This part carries a microplate, 127.76 × 85.48 mm, out of a reader and places it under a sensor. From the middle of the plate's underside, with x right and y to the rear, it bolts to a 38 mm wide saddle whose top lies 4 mm lower, by M3 screws at x ±7.5, y 90 and 110. A clamp lever, 5.8 mm thick, turns on an M4 shoulder screw at (37, 76) and sweeps the right rear corner up to y 90, pressing the plate to the front left; its spring hooks on a 3 mm pin at (30, 52). The doorway is 156 mm wide, its sill 5 mm below the plate, and the part's front edge pushes the door down. Gripper fingers up to 45 mm wide take the plate's long sides at their middle. With no plate in, 20 ml of reagent must not run off. A filled plate weighs up to 2 N; 300 a year.

Nest, drip tray and mounting neck have to keep their places to one another, so all are milled in one piece of aluminium 6061-T6 and anodised black against stray light.

The floor is 4 mm thick, which brings the plate to its height above the saddle. A pocket of 122 × 80 × 2.5 mm in it holds 24 ml and leaves 1.5 mm of metal. It has no holes.

A 6 mm rim forms the nest, 128.5 × 86.3 mm. The play lets a gripper drop the plate in, and the clamp then takes it up against the front and left walls. A 45° lead-in, 1.5 mm deep, guides the plate, and round reliefs clear its corners.

The rim is open for 50 mm at front and back for the fingers, and cut away at the right rear for the lever. The body is 148 mm wide, 4 mm clear of the doorway on each side. Its lower front edge has a 2 mm chamfer, so it slides on the door instead of digging in.

The part in FreeCAD (millimetres):

```python
"""Carrier."""

import FreeCAD as App
import Part
from FreeCAD import Vector

SIDES = (-1, 1)
CLEAR = {2.5: 2.9, 3: 3.4, 4: 4.5, 6: 6.6}


def grid(dx, dy, z=0):
    return [Vector(sx * dx / 2, sy * dy / 2, z) for sx in SIDES for sy in SIDES]


SBS_L = 127.76
SBS_W = 85.48
NEST_L = 128.5
NEST_W = 86.3
NEST_LEAD = 1.5
CARRIAGE_HOLES = (15, 20)
NECK_L = 100
SADDLE_W = 38
CARRIER_X, CARRIER_FRONT, CARRIER_BACK, CARRIER_FLOOR, CARRIER_RIM, CARRIER_NOSE = 74, -53, 95, 4, 6, 2
GRIP_X, RIM_END, LEVER_ROOM = 25, (47, 56), 90
TRAY, TRAY_DEEP = (122, 80), 2.5  # catches 24 ml and comes out with the carrier to be wiped
CARRIER_SCREWS = [Vector(0, NECK_L, 0) + p for p in grid(*CARRIAGE_HOLES)]
PIVOT = Vector(37, 76, 0)
POST_SPAN = 28
POST_D = 3
POSTS = [Vector(30 + x, 52, 1) for x in (0, POST_SPAN)]


def rod(places, d, low, high):
    return [Part.makeCylinder(d / 2, high - low, p + Vector(0, 0, low)) for p in places]


def drill(places, d, depth):
    return rod(places, d, -depth, 0)


def counterbore(places, d, depth, head=6, above=30):
    return drill(places, CLEAR[d], depth) + rod(places, head, 0, above)


def outline(points, z):
    return Part.makePolygon([Vector(px, py, z) for px, py in points + points[:1]])


def prism(points, low, high):
    return Part.Face(outline(points, low)).extrude(Vector(0, 0, high - low))


def uprights(shape):
    return [e for e in shape.Edges if e.BoundBox.ZLength > 1]


def slab(w, h, radius, low, high):
    box = Part.makeBox(w, h, high - low, Vector(-w / 2, -h / 2, low))
    return box.makeFillet(radius, uprights(box))


def nest_corners(grow=0):
    dx, dy = NEST_L / 2 + grow, NEST_W / 2 + grow
    return [(nest.x + sx * dx, nest.y + sy * dy) for sx, sy in ((-1, -1), (1, -1), (1, 1), (-1, 1))]


x, y, neck = CARRIER_X, CARRIER_BACK, SADDLE_W / 2 - 1
nest = Vector((NEST_L - SBS_L) / 2, (NEST_W - SBS_W) / 2, 0)  # SBS nest; the clamp seats the plate at the front left

plan = [(-x, CARRIER_FRONT), (x, CARRIER_FRONT), (x, y), (neck, y), (neck, NECK_L + 16), (-neck, NECK_L + 16), (-neck, 84), (-x, RIM_END[1])]
carrier = prism(plan, -CARRIER_FLOOR, CARRIER_RIM)
carrier = carrier.makeFillet(3.5, uprights(carrier))
carrier = carrier.cut(slab(*TRAY, 7, -TRAY_DEEP, CARRIER_RIM))

# gaps for a gripper's fingers, and the lever's room
recess = prism([(-GRIP_X, -70), (GRIP_X, -70), (GRIP_X, RIM_END[1]), RIM_END, (RIM_END[0], 30), (x + 10, 30), (x + 10, LEVER_ROOM),
                (neck, LEVER_ROOM), (neck, 62), (-GRIP_X, 62)], 0, CARRIER_RIM)
recess = recess.makeFillet(3.5, [e for e in uprights(recess) if e.CenterOfMass.y > 60])
pocket = prism(nest_corners(), 0, CARRIER_RIM)
reliefs = rod([nest + p for p in grid(NEST_L, NEST_W)], 6, 0, CARRIER_RIM)
carrier = carrier.cut(recess.multiFuse([pocket] + reliefs).removeSplitter())

lead = Part.makeLoft([outline(nest_corners(), CARRIER_RIM - NEST_LEAD), outline(nest_corners(NEST_LEAD), CARRIER_RIM)], True, True)
carrier = carrier.cut(lead)

# the edge that pushes the door down
nose = Part.makePolygon([Vector(-1.5 * x, CARRIER_FRONT + dy, -CARRIER_FLOOR + dz) for dy, dz in (
    (-CARRIER_NOSE, 0), (0, -CARRIER_NOSE), (CARRIER_NOSE, 0), (0, CARRIER_NOSE), (-CARRIER_NOSE, 0))])
carrier = carrier.cut(Part.Face(nose).extrude(Vector(3 * x, 0, 0)))

holes = counterbore(CARRIER_SCREWS, 3, CARRIER_FLOOR)
holes += drill([PIVOT], 4, CARRIER_FLOOR)
holes += rod(POSTS[:1], POST_D, -10, 10)
for hole in holes:
    carrier = carrier.cut(hole)

result = carrier.removeSplitter()
Part.show(result)
```
